- Sits on a 10 mm axle journal and passes the clamping force of the wheel nut from the wheel hub to the bearing's inner ring.
- Gap to fill: 4.1 mm between inner ring and hub face.
- The inner ring is 16.4 mm across; outside it lies the bearing's shield, which must not be touched.
- It turns inside the 24 mm hole of a fixed plate, 3 mm thick.
- The M10 nut is tightened to 20 N m, about 10 kN of clamping force.
- Grinding dust and spatter around the wheel.
- 6,000 a year.

10 kN through a small ring decides this part. I make it 15 mm outside and 10.1 mm inside. With 0.3 mm broken off the edges, each end face keeps 73 mm². The bearing touches less of it, because its inner ring has a chamfer of up to 1 mm at the bore: from 12 mm to 14.4 mm across, 50 mm² are left. There the pressure is 10,000 / 50 = 200 MPa, which free-cutting steel bears.

The 15 mm also stays inside the 16.4 mm inner ring, clear of the shield, and leaves 4.5 mm all round in the fixed plate. The bore has 0.1 mm of play, so the ring slips on by hand. It is turned from bar, parted off and faced, because the two end faces must be parallel for the wheel to run true. Zinc plating keeps rust away.

CAD program (build123d, mm):

```python
"""Wheel spacer. ."""

from build123d import *

WHEEL_Y = 63
JOURNAL_D = 10
BEARING_Y = 49.9
SPACER_Y = BEARING_Y + 9


def outline(points, radius=0):
    """A sketch through corner points; a third number rounds that corner."""
    with BuildSketch() as sketch:
        with BuildLine():
            Polyline(*[p[:2] for p in points], close=True)
        make_face()
        for p in points:
            if r := p[2] if len(p) > 2 else radius:
                fillet(sketch.vertices().sort_by_distance((*p[:2], 0))[0], r)
    return sketch.sketch


def turned(profile, mode=Mode.ADD):
    """Revolves (radius, z) points about z."""
    revolve(Plane.XZ * outline(profile), Axis.Z, mode=mode)


def tube(outer, bore, z0, z1, edge=0.3):
    """The profile of a ring or, without a bore, of a pin, with its edges broken."""
    r, b = outer / 2, bore / 2
    inside = [(b + edge, z1), (b, z1 - edge), (b, z0 + edge), (b + edge, z0)] if bore else [(0, z1), (0, z0)]
    return [(r - edge, z0), (r, z0 + edge), (r, z1 - edge), (r - edge, z1), *inside]


with BuildPart() as spacer:
    turned(tube(15, JOURNAL_D + 0.1, 0, WHEEL_Y - SPACER_Y))

result = spacer.part
```
